Spray from the front brush is thrown back under the robot's body, where sensors look down at the glass. I want the gap below the front wall screened.

Heights count from the main wheels' axis, widths from the robot's middle. The glass is 94 mm below the axis. The wall is flat and upright down to 45 mm below it, then slopes back. It has four M4 threads, 6 mm below the axis, at 58 and 175 mm to each side. The tracks run past at 195 mm on both sides and must not be touched.

The robot drives over frame joints up to 10 mm high, in both directions, and nothing hard may scrape the glass. Expect sun, water and panels at 80 °C. Quantity: 200 a year.

A rigid screen would have to stay more than 10 mm above the glass to pass the joints. A flexible one can hang lower and fold out of the way, so this is a flat piece of coated fabric, 1 mm thick.

It is 376 mm wide, which leaves 7 mm to each track. It hangs from 2 mm above the wheels' axis to 88 mm below, so its lower edge stays about 6 mm off the glass and only brushes over a frame.

Four 4.5 mm holes match the wall's threads. They lie 8 mm below the top edge, and the outer ones 13 mm in from the sides, so that the corners are held as well.

The outline is a plain rectangle. A laser cuts it with its holes in one pass, and no tool has to be paid for. The fabric must not be coated with PVC, which gives off toxic and corrosive hydrogen chloride under a laser. Polyester coated with silicone rubber can be cut this way, and it stands sun, water and 80 °C.

The part in FreeCAD (millimetres):

```python
"""Skirt."""

import FreeCAD as App
import Part
from FreeCAD import Vector

SHEET = 2
CLEAR = {3: 3.4, 4: 4.5, 5: 5.5, 6: 6.6, 8: 9}
BODY_Y = 190
SKIRT_TOP, SKIRT_H, SKIRT_SCREW_Z, SKIRT_SCREWS = 2, 90, -6, (-175, -58, 58, 175)
CLOTH = 1

skirt = Part.makeBox(2 * (BODY_Y - SHEET), SKIRT_H, CLOTH,
                     Vector(-(BODY_Y - SHEET), SKIRT_TOP - SKIRT_H, 0))
for y in SKIRT_SCREWS:
    skirt = skirt.cut(Part.makeCylinder(CLEAR[4] / 2, CLOTH + 2, Vector(y, SKIRT_SCREW_Z, -1)))

result = skirt
Part.show(result)
```
